Behind the granite base of a wafer stage, a post must carry a granite beam that reaches 248 mm forward from the base's far face; 20 a year. From the base's far face at bench level (x from the post's left side, y back, z up), the base's top is at z 70 and its M8 threads at x 15 and 55, z 20 and 46; the beam's underside is at z 168, 70 mm wide, with M8 threads at x 35, y 22 and 52, and 8 mm dowels at x 55, y 12 and 60. A 15 N head runs along the beam out to y -213, and its focus can correct a few micrometres of sag; a chuck sweeps past as near as y -8 above z 140, and below that nothing moving comes nearer than y -14.

The post joins two granite pieces, so I make it of granite too and all three grow alike. It is sawn, milled and lapped where it meets them.

A ledge 13 mm deep rests on the base's top, and the face below it bears on the base's far side. A 2 mm relief in the corner between them lets both faces seat, and the foot ends 2 mm above the bench. Above z 140 the ledge is cut away, which leaves the chuck 8 mm.

The post is 85 mm deep at the ledge and 72 mm above it. With the head 249 mm from its middle, bending lowers the head by 15 x 249² x (70/3,580,000 + 28/2,180,000) / 50,000 = 0.0006 mm, which focus corrects.

The beam's bolts come up from below. Their 22 mm bores end at z 66, leave 102 mm of stone to clamp, and pass the base's bolt holes with 4.5 mm between.

The model, in CadQuery:

```python
"""Riser. Here y starts at the ledge's front, 13 mm forward of the base's far face, so each y is 13 more than in the brief."""

import cadquery as cq

METRIC = {3: (0.5, 3.4, 6.2, 5.5, 2.5), 4: (0.7, 4.5, 8.2, 7, 3), 5: (0.8, 5.5, 10, 8.5, 4),
          6: (1, 6.6, 11, 10, 5), 8: (1.25, 9, 14, 13, 6)}
GLUE = 0.1
SEAT_ROOM = 0.7
BED_H = 70
BEAM_Z = 168
BEAM_T = 70
RISER_W, RISER_LAP, RISER_FOOT, BEAM_BOLT_SINK = 85, 13, 2, 66
CORNER_RELIEF = 4
CHUCK_ROOM_Z = 140
WASHER_D = 21
BEAM_PIN_D = 8
BEAM_PIN_L = 30
RISER_HOLES = [(x, z) for x in (15, 55) for z in (20, 46)]
BEAM_BOLTS = [(BEAM_T / 2, y) for y in (35, 65)]  # all M8 in the granite take 12 N m
BEAM_PINS = [(55, y) for y in (25, 73)]  # potted while the beam is set square to the riser's cheek


def block(x, y, z):
    """A box between pairs of coordinates."""
    (x0, x1), (y0, y1), (z0, z1) = x, y, z
    return cq.Workplane("XY", origin=(x0, y0, z0)).box(x1 - x0, y1 - y0, z1 - z0, centered=False)


riser = (
    block((0, BEAM_T), (0, RISER_W), (RISER_FOOT, BEAM_Z))  # its foot stays clear of the bench
    .cut(block((0, BEAM_T), (0, RISER_LAP), (0, BED_H)))
    .cut(cq.Workplane("XY", origin=(BEAM_T / 2, RISER_LAP, BED_H))
         .box(BEAM_T, CORNER_RELIEF, CORNER_RELIEF))  # clears the bed's edge
    .cut(block((0, BEAM_T), (0, RISER_LAP), (CHUCK_ROOM_Z, BEAM_Z)))  # a chuck of 210 passes with 8 to spare
)

riser_holes = (
    cq.Workplane("XZ", origin=(0, RISER_W, 0))
    .pushPoints(RISER_HOLES).circle(METRIC[8][1] / 2).extrude(RISER_W)
)
beam_bolts = cq.Workplane("XY").pushPoints(BEAM_BOLTS).circle(METRIC[8][1] / 2).extrude(BEAM_Z)
bolt_sinks = cq.Workplane("XY").pushPoints(BEAM_BOLTS).circle((WASHER_D + 1) / 2).extrude(BEAM_BOLT_SINK)
beam_pins = (
    cq.Workplane("XY", origin=(0, 0, BEAM_Z))
    .pushPoints(BEAM_PINS).circle(BEAM_PIN_D / 2 + GLUE).extrude(-(BEAM_PIN_L / 2 + SEAT_ROOM))
)

result = riser.cut(riser_holes).cut(beam_bolts).cut(bolt_sinks).cut(beam_pins)
```
